For a crane travel motor on 380 V, 50 Hz, we need the three-phase stator winding: four poles, star connected, 1.2 A a phase, run for half an hour at a time.

The core is 55 mm long with an 80 mm bore and 24 slots. Each slot has about 90 mm² and reaches from 40.8 to 55.4 mm from the axis, with a 2.4 mm mouth. Past the core the earthed frame is about 132 mm inside, but at the rear four ribs come in to 58.7 mm from the axis. Endways there are 27 mm from each core face to the nearest iron. The 79.3 mm rotor is pushed through from the rear after the winding is finished, and bearing hubs up to 60 mm across reach into the heads. 3,000 sets a year.

I wind it in a single layer, 140 turns of 0.6 mm enamelled copper to a slot. That is 40 mm² of copper, 44 % of the slot, and 1.2 A makes 4.2 A/mm², reasonable for half-hour running.

The slot parts, with their paper, stand 3 mm out of the core at both ends, so that no wire bends over a bare steel edge. Beyond that the coil ends are laced into rings and varnished. Each head reaches 20 mm from the core, which leaves 7 mm to the nearest iron.

The heads are 112 mm outside, about 10 mm clear of the frame's wall and 2.7 mm clear of its ribs. Inside they open from 81 mm at the core to 83 mm at the end, so the rotor goes through without rubbing the varnish and the bearing hubs have ample room.

The model, in CadQuery:

```python
"""Winding. All three phases with their slot paper, and the laced ends."""

import math
import cadquery as cq

STACK_L = 55
BORE_D = 80
SLOTS = 24
SLOT_IN = (43.6, 2.8)
SLOT_OUT = (51.5, 3.9)
COIL_END_L, COIL_END_D, COIL_END_BORE = 20, 112, 83


def polar(r, degrees):
    return r * math.cos(math.radians(degrees)), r * math.sin(math.radians(degrees))


def turned(*corners):
    """A solid of revolution about z through corners (diameter, z)."""
    return (
        cq.Workplane("XZ")
        .polyline([(d / 2, z) for d, z in corners])
        .close()
        .revolve(360, (0, 0, 0), (0, 1, 0))
    )


def slot_outline(plane, inner, outer):
    """The outline of a belt round two discs (place, r) on the x axis."""
    (x1, r1), (x2, r2) = inner, outer
    way = math.degrees(math.acos((r1 - r2) / (x2 - x1)))
    dx1, dy1 = polar(r1, way)
    dx2, dy2 = polar(r2, way)
    return (
        plane.moveTo(x1 + dx1, -dy1)
        .lineTo(x2 + dx2, -dy2)
        .threePointArc((x2 + r2, 0), (x2 + dx2, dy2))
        .lineTo(x1 + dx1, dy1)
        .threePointArc((x1 - r1, 0), (x1 + dx1, -dy1))
        .close()
    )


slot = slot_outline(cq.Workplane("XY", origin=(0, 0, -3)), SLOT_IN, SLOT_OUT).extrude(STACK_L + 6)

winding = cq.Workplane("XY")
for z, way, end in ((0, -1, "<Z"), (STACK_L, 1, ">Z")):
    near, far = z + way * 3, z + way * COIL_END_L
    coil_end = turned((BORE_D + 1, near), (COIL_END_D, near), (COIL_END_D, far), (COIL_END_BORE, far))
    winding = winding.add(coil_end.faces(end).edges().fillet(7))
winding = winding.combine()

for k in range(SLOTS):
    winding = winding.union(slot.rotate((0, 0, 0), (0, 0, 1), k * 360 / SLOTS))

result = winding
```
